Close the far end of a linear stage and carry its two end stops. Coordinates: x from mid-travel, y from the centreline, z from the granite.

The guide ends at x 126.5. The base below runs on to x 135.35, between y ±57.5, with its top at z 11. M3 screws come up through it at x 131, y ±30, ±41, ±52. A sheet tray also ends at x 135.35. Its floor's top is at z 2, its outer wall's inside is at y −96 and rises to z 19, and its inner flange reaches y −59 and z 10.5. An M2.5 screw comes through the outer wall at x 131, z 14.

Rubber bumpers, 12 mm across, are screwed on with M3 at y ±45, z 25.5. In a runaway they push with an estimated 750 N each. Stay off the granite, below z 55 and inside x 145. Yearly need: 300.

The runaway is the worst load. Two bumpers push 1,500 N at 14.5 mm above the base, and the plate tips about the base's end, 4.35 mm from the screws. Each of the six M3 screws then takes 1,500 × 14.5 / 4.35 / 6 = 833 N, or about 166 MPa.

A plate of 6061-T6, 12 mm thick, gives the bumper screws 8 mm of thread without breaking through. It is milled and hard anodised.

A rebate 9 mm deep fits over the base and tray and leaves a 3 mm skirt that hides their ends. Its inside corners have a 2 mm radius for the cutter, and it stands 1 mm clear of the tray's inner flange. The lower edge is at z 0.5, so only the base touches the granite. The top is at z 44, with 12 mm corner radii and a 0.5 mm chamfer round the outer face.

The model, in build123d:

```python
"""End plate."""

from build123d import *

WIDTH = 155
PITCH = {2: 0.4, 2.5: 0.45, 3: 0.5, 4: 0.7, 5: 0.8}
THREAD_DEPTH = {2: 6, 2.5: 6, 3: 8, 4: 8, 5: 6}
RUN_OUT = 2  # pitches drilled beyond a blind thread


def row(count, pitch, middle=0):
    return [middle + pitch * (i - (count - 1) / 2) for i in range(count)]


def grid(us, vs):
    return [(u, v) for u in us for v in vs]


OPEN = 8  # how far the outline of an open cut runs past its piece
EDGE = 0.5  # chamfer on edges that show
GUIDE_L, TONGUE = 253, 9
BASE_W = 115
LEDGE_Z = 11
SIDE = BASE_W / 2
CABLE_SIDE = SIDE - WIDTH
PLATE_SCREW_X = (GUIDE_L + TONGUE) / 2
PLATE_SCREW_YS = row(3, 11, -41) + row(3, 11, 41)
GUIDE_TOP = 44
REAR_T = 12
PLATE_R = 12
LIFT = 0.5
BUMPERS = grid(row(2, 90), [25.5])
TRAY_T, TRAY_TOP, TRAY_R = 1.5, 19, 2
TRAY_Z = LIFT + TRAY_T
TRAY_SCREW_Z = 14
PLATE_FACE = [(CABLE_SIDE, LIFT, 0), (SIDE, LIFT, 0), (SIDE, GUIDE_TOP, PLATE_R), (CABLE_SIDE, GUIDE_TOP, PLATE_R)]
REBATE_STEP = -SIDE - TRAY_T - 1
REBATE_EDGE = [(SIDE + OPEN, LEDGE_Z, 0), (REBATE_STEP, LEDGE_Z, TRAY_R), (REBATE_STEP, TRAY_Z, TRAY_R),
               (CABLE_SIDE + TRAY_T, TRAY_Z, TRAY_R), (CABLE_SIDE + TRAY_T, TRAY_TOP + TRAY_R, TRAY_R),
               (CABLE_SIDE - OPEN, TRAY_TOP + TRAY_R, 0)]  # base and tray are let into the end plates
FACING = {"+Z": (0, 0, 0), "-Z": (180, 0, 0), "+X": (0, 90, 0), "-X": (0, -90, 0), "-Y": (90, 0, 0)}
DOWN = (Align.CENTER, Align.CENTER, Align.MAX)


def point(axis, level, u, v):
    return {"X": (level, u, v), "Y": (u, level, v), "Z": (u, v, level)}[axis[-1]]


def on(face, level, places):
    """Places on a face, with z pointing out of it."""
    return [Location(point(face, level, u, v), FACING[face]) for u, v in places]


def pad(outline, axis, start, end, mode=Mode.ADD):
    """Sketches an outline and extrudes it between two levels."""
    plane = {"X": Plane.YZ.offset(start), "Y": Plane.XZ.offset(-start), "Z": Plane.XY.offset(start)}[axis]
    with BuildSketch(plane, mode=Mode.PRIVATE) as sketch:
        Polygon(*[corner[:2] for corner in outline], align=None)
        for u, v, r in outline:
            if r:
                fillet(sketch.vertices().sort_by_distance((u, v, 0))[0], r)
    extrude(sketch.sketch, end - start, dir=point(axis, 1, 0, 0), mode=mode)


def cut(outline, axis, start, end):
    pad(outline, axis, start, end, Mode.SUBTRACT)


def drill(places, d, depth):
    with Locations(*places):
        Cylinder(d / 2, depth, align=DOWN, mode=Mode.SUBTRACT)


def tap(places, d, depth=None):
    depth = depth or THREAD_DEPTH[d]
    drill(places, d, depth)
    drill(places, d - PITCH[d], depth + RUN_OUT * PITCH[d])


end = 1
thickness = REAR_T

inner = end * GUIDE_L / 2
with BuildPart() as plate:
    pad(PLATE_FACE, "X", inner, inner + end * thickness)
    chamfer(plate.faces().sort_by(Axis.X, reverse=end > 0)[0].edges(), EDGE)
    cut(REBATE_EDGE + [(CABLE_SIDE - OPEN, -OPEN, 0), (SIDE + OPEN, -OPEN, 0)], "X", inner, inner + end * TONGUE)
    tap(on("-Z", LEDGE_Z, grid([end * PLATE_SCREW_X], PLATE_SCREW_YS)), 3)
    tap(on("-X" if end > 0 else "+X", inner, BUMPERS), 3)
    tap(on("-Y", CABLE_SIDE + TRAY_T, [(end * PLATE_SCREW_X, TRAY_SCREW_Z)]), 2.5)

result = plate.part
```
